Drive housing of a vacuum valve, holding motor, gears and air controls. Plan from the shaft's axis; heights from the valve's lower face.

- Base below: face at 185, x -64 to 56, y -95 to 76; air duct at (18, 52.8).
- Bearing sleeve: 50 mm, up to 190.
- Motor, from below at (-23.7, -57.3): 38.1 mm pilot, four M5 on a 47.1 mm square. Leads pass at (22, -64).
- Sector gear, tip radius 53, from 196; pinion from 189.
- Two 8 mm stop pins: (43.4, -20.5), (-45.2, 16.2).
- Four M6 clamping screws: x ±31, y -20 and 10.
- Top, 223: G1/8 supply (7, 61.5) and silencer (26, 66); 3/2 valve (-22.4, 38.1), turned 20°, ports 0 and ±7.5, M3 ±14; M5 pressure switch (-41.2, 31.3); cap, M4 at (45, -40), (41, 40), (-59.5, 0); board posts, M3 at (-47, -72), (5, -70), (24, 25).
- Air: 7 bar. 400 a year.

The gears' centre distance depends on two holes, the sleeve's register and the motor's. Both are bored from below in one setting of a 6061-T6 block, so the 62 mm between them does not depend on turning the part over.

The gear room is milled from above down to 193, leaving an 8 mm floor. The floor carries the motor and takes the clamping screws' heads in 4 mm sinks. The stop pins press into 7.97 mm holes in it. The sleeve's register ends at 190.2, just above the sleeve, so the housing seats on the base and not on the sleeve.

The air runs inside the metal, so no hoses pass near the gears. Three galleries at heights 204, 207 and 212 are gun-drilled from the slanted side, square to it. Short drops from the top meet each one under its port. A fourth drilling leads the exhaust to the silencer. The open ends are 2.95 mm and are closed by pressed 3 mm balls.

CAD program (FreeCAD, mm):

```python
"""Gear housing."""

import FreeCAD as App
import Part
from FreeCAD import Vector
from math import acos, asin, atan2, cos, degrees, hypot, radians, sin

Y = Vector(0, 1, 0)
Z = Vector(0, 0, 1)


def polar(r, angle, about=(0, 0)):
    return about[0] + r * cos(radians(angle)), about[1] + r * sin(radians(angle))


def level(z, spots):
    return [(x, y, z) for x, y in spots]


def spot(frame, x, y, z=0):
    return tuple(frame.multVec(Vector(x, y, z)))


def moved(frame, plan):
    return [spot(frame, x, y)[:2] for x, y in plan]


def oblong(x0, y0, x1, y1, r):
    return [(x0 + r, y0 + r, r), (x1 - r, y0 + r, r), (x1 - r, y1 - r, r), (x0 + r, y1 - r, r)]


SWING = 75
DRIVE_ANGLE = 30
BASE_TOP = 185
GEAR_FLOOR = 193
HOUSING_TOP = 223
FRONT = -95
DRIVE_FRONT = [(-58, FRONT + 6, 6), (16, FRONT + 10, 10), (46, -52, 10), (26, 17, 30)]
DRIVE_PLAN = [*DRIVE_FRONT, (33, 71, 5), (-30, 66, 10), (-54, 35, 10)]
PRY_SLOT = oblong(52.5, 9, 62, 15, 2)
PRY_DEEP = 5
CAP_SCREWS = [(45, -40), (41, 40), (-59.5, 0)]
LONG_SCREWS, LONG_SINK = [(x, y) for x in (-31, 31) for y in (-20, 10)], 4
MODULE = 1
PINION_TEETH = 20
WHEEL_TEETH = 104
SECTOR_ANGLE = 90
KEY_ANGLE = -90
MESH_ANGLE = (SECTOR_ANGLE - SWING) / 2
MOTOR_ANGLE = KEY_ANGLE + MESH_ANGLE - DRIVE_ANGLE
MOTOR = polar(MODULE * (PINION_TEETH + WHEEL_TEETH) / 2, MOTOR_ANGLE)
MOTOR_PILOT = 38.1
MOTOR_HOLES = [(x, y) for x in (-23.57, 23.57) for y in (-23.57, 23.57)]
MOTOR_SCREWS = moved(App.Placement(Vector(*MOTOR, 0), App.Rotation()), MOTOR_HOLES)
LEAD_HOLE = (22, -64)
GEAR_ROOM = [(-46, 13, 9), (-46, -38, 9), (*MOTOR, 21), (13, -12, 38), (42, 10, 9)]
RACE_D = 25
GUIDE_L = 30
GUIDES = (104, 160)
SLEEVE_D = 50
SLEEVE_TOP = GUIDES[1] + GUIDE_L
SLEEVE_ROOM = 0.2  # over sleeve and guides, so that the housing seats on the base and its air seal
STOP_R = 48
STOP_D = 8
STOP_OFFSET = degrees(asin(STOP_D / 2 / STOP_R))
STOPS = [polar(STOP_R, KEY_ANGLE - DRIVE_ANGLE + a) for a in (SECTOR_ANGLE + STOP_OFFSET, -SWING - STOP_OFFSET)]
AIR_ANGLE, AIR_FACE, AIR_D, PLUG_SEAT = 20, 60.3, 3, 2.95
AIR = App.Placement(Vector(0, 0, 0), App.Rotation(Z, AIR_ANGLE))
VALVE_X, SWITCH_X, WORK_Y = -8, -28, 43.5
GALLERIES = [(VALVE_X, WORK_Y - 7.5, 212), (SWITCH_X, WORK_Y, 204), (VALVE_X, WORK_Y + 7.5, 207)]  # exhaust, work, supply
AIR_DOWN = spot(AIR, 35, WORK_Y)[:2]
SILENCER, AIR_PORT, PORT_D, PORT_PITCH = (26, 66), (7, 61.5), 9.728, 0.907  # ISO 228 G1/8
EXHAUST_MOUTH = (SILENCER[0], 76, GALLERIES[0][2])
VALVE_HOLES = [(0, -14), (0, 14)]
VALVE, SWITCH = [AIR * App.Placement(Vector(x, WORK_Y, HOUSING_TOP), App.Rotation()) for x in (VALVE_X, SWITCH_X)]
POSTS = [(-47, -72), (5, -70), (24, 25)]

# places, out, d, depth, pitch; with a pitch they are tapped
HOUSING_TOP_HOLES = {
    "cap screws": (level(HOUSING_TOP, CAP_SCREWS), Z, 4, 9, 0.7),
    "posts and valve screws": (level(HOUSING_TOP, POSTS + moved(VALVE, VALVE_HOLES)), Z, 3, 7.5, 0.5),
    "pressure switch": ([spot(SWITCH, 0, 0)], Z, 5, 6, 0.8),
    "exhaust port": (level(HOUSING_TOP, [SILENCER]), Z, PORT_D, 7.5, PORT_PITCH),
    "supply port": (level(HOUSING_TOP, [AIR_PORT]), Z, PORT_D, 16, PORT_PITCH),
    "exhaust drops": (level(HOUSING_TOP, [SILENCER, spot(AIR, *GALLERIES[0])[:2]]), Z, 2.5, HOUSING_TOP - GALLERIES[0][2]),
    "work drops": ([spot(VALVE, 0, 0), spot(SWITCH, 0, 0)], Z, 2.5, HOUSING_TOP - GALLERIES[1][2]),
    "supply drop": (level(HOUSING_TOP, [spot(AIR, *GALLERIES[2])[:2]]), Z, 2.5, HOUSING_TOP - GALLERIES[2][2]),
}
HOUSING_LOW_HOLES = {
    "long screws": (level(BASE_TOP, LONG_SCREWS), -Z, 6.6, GEAR_FLOOR - BASE_TOP),
    "motor screws": (level(BASE_TOP, MOTOR_SCREWS), -Z, 5, 11, 0.8),
    "air passage": (level(BASE_TOP, [AIR_DOWN]), -Z, AIR_D, GALLERIES[1][2] - BASE_TOP),
}
HOUSING_AIR = [*(([spot(AIR, AIR_FACE, y, z)], Vector(*polar(1, AIR_ANGLE), 0), PLUG_SEAT, AIR_FACE - x + 2) for x, y, z in GALLERIES),
               ([EXHAUST_MOUTH], Y, PLUG_SEAT, 32)]
STOP_SEATS = (level(BASE_TOP, STOPS), -Z, STOP_D - 0.03, GEAR_FLOOR - BASE_TOP + 1)
LONG_SINKS = (level(GEAR_FLOOR, LONG_SCREWS), Z, 11, LONG_SINK)
HOUSING_BORES = {
    "sleeve register": ([(0, 0, BASE_TOP)], -Z, SLEEVE_D, SLEEVE_TOP + SLEEVE_ROOM - BASE_TOP),
    "shaft passage": ([(0, 0, BASE_TOP)], -Z, RACE_D + 2, GEAR_FLOOR - BASE_TOP + 1),
    "motor register": ([(*MOTOR, BASE_TOP)], -Z, MOTOR_PILOT + 0.1, GEAR_FLOOR - BASE_TOP + 1),
}
LEAD_PASSAGE = ([(*LEAD_HOLE, HOUSING_TOP)], Z, 16, HOUSING_TOP - BASE_TOP)


def belt(plan):
    """Each circle of a plan as (centre, radius, the angle at which the outline meets it, the angle that it turns)."""
    normals = [degrees(atan2(b[1] - a[1], b[0] - a[0]) - acos((a[2] - b[2]) / hypot(b[0] - a[0], b[1] - a[1])))
               for a, b in zip(plan, plan[1:] + plan[:1])]
    return [((x, y), r, start, (end - start) % 360)
            for (x, y, r), start, end in zip(plan, normals[-1:] + normals, normals)]


def outline(plan, z):
    arcs = [[Vector(*polar(r, start + turn * k / 2, centre), z) for k in range(3)]
            for centre, r, start, turn in belt(plan)]
    edges = []
    for arc, after in zip(arcs, arcs[1:] + arcs[:1]):
        edges.append(Part.Arc(*arc).toShape())
        edges.append(Part.LineSegment(arc[2], after[0]).toShape())
    return Part.Face(Part.Wire(edges))


def prism(plan, low, high):
    return outline(plan, low).extrude(Vector(0, 0, high - low))


def drill(body, *patterns):
    for places, out, d, depth, *pitch in patterns:
        body = body.cut([Part.makeCylinder(d / 2, depth, Vector(*at), -out) for at in places])
        for p in pitch:
            body = body.cut([Part.makeCylinder((d - p) / 2, depth + 2 * p, Vector(*at), -out) for at in places])
    return body


housing = prism(DRIVE_PLAN, BASE_TOP, HOUSING_TOP)
housing = housing.cut(prism(GEAR_ROOM, GEAR_FLOOR, HOUSING_TOP))
housing = housing.cut(prism(PRY_SLOT, HOUSING_TOP - PRY_DEEP, HOUSING_TOP))
housing = drill(housing, *HOUSING_BORES.values(), LEAD_PASSAGE, LONG_SINKS, STOP_SEATS)
housing = drill(housing, *HOUSING_LOW_HOLES.values(), *HOUSING_TOP_HOLES.values(), *HOUSING_AIR)

result = housing.removeSplitter()
Part.show(result)
```
